In the latch of a folding drone arm, a sprung rod pushes on a hand lever. This cross-piece passes the push from the springs to the lever, turns in it, and lets the rod slide through.
- Lever: 20 mm wide, with a 10 mm hole through two cheeks 2.9 mm thick; the channel between them is 14.2 mm wide. Nothing may stand out at the sides.
- Rod: 5 mm, square to the lever's hole and through its middle.
- Disc springs, 10 mm outside and 5.2 mm inside, press on one side with up to 1250 N. The end disc bears by its inner edge.
- A retaining clip, 9 mm outside, bears on the other side.
- The rod leaves 6.5 mm between springs and clip when the springs are free.
- Turns through 92° at each folding; outdoors, in dust.
- 400 needed yearly.

A round pin with a hole across it does all three jobs: it pivots, guides the rod and seats the springs. Turning suits that shape, and heat-treated 42CrMo4 bar gives the strength; nickel plating guards it outdoors.

The pin is 9.94 mm in diameter, a running fit in the lever, and 20 mm long, so it ends flush. Its end chamfers leave 2.4 mm bearing in each cheek, so the cheeks feel 1250 / (2 × 2.4 × 10) = 26 MPa.

Disc springs need a flat seat. Two flats, 6.5 mm apart and 11 mm long, take the 10 mm discs on one side and the clip on the other, and stay inside the channel. They are only 7.5 mm wide, so the rim of the end disc overhangs them; its inner edge, which carries the load, is seated all round. The cross bore is 5.1 mm for the sliding rod.

The bored middle is the weakest section, with 24 mm³ of section modulus. Even with the whole push at the centre, bending is 625 × 8.3 / 24 = 216 MPa, which this steel bears easily. Chamfers of 0.5 mm lead the pin into its holes.

The part in CadQuery (millimetres):

```python
"""Barrel."""

import cadquery as cq

LEAD_IN = 0.5
LEVER_W = 20
PIN_PLAY = 0.03
BARREL_D = 10
BARREL_AF = 6.5
BARREL_FLAT = 11
GUIDE_BORE = 5.1

# seats for the springs and the clip
seats = (
    cq.Workplane("XY")
    .rarray(BARREL_AF + BARREL_D, 1, 2, 1)
    .box(BARREL_D, BARREL_D, BARREL_FLAT)
)
bore = cq.Workplane("YZ").circle(GUIDE_BORE / 2).extrude(BARREL_D, both=True)

barrel = (
    cq.Workplane("XY")
    .workplane(offset=-LEVER_W / 2)
    .circle((BARREL_D - 2 * PIN_PLAY) / 2)
    .extrude(LEVER_W)
    .edges("%CIRCLE")
    .chamfer(LEAD_IN)
    .cut(seats)
    .cut(bore)
)

result = barrel
```
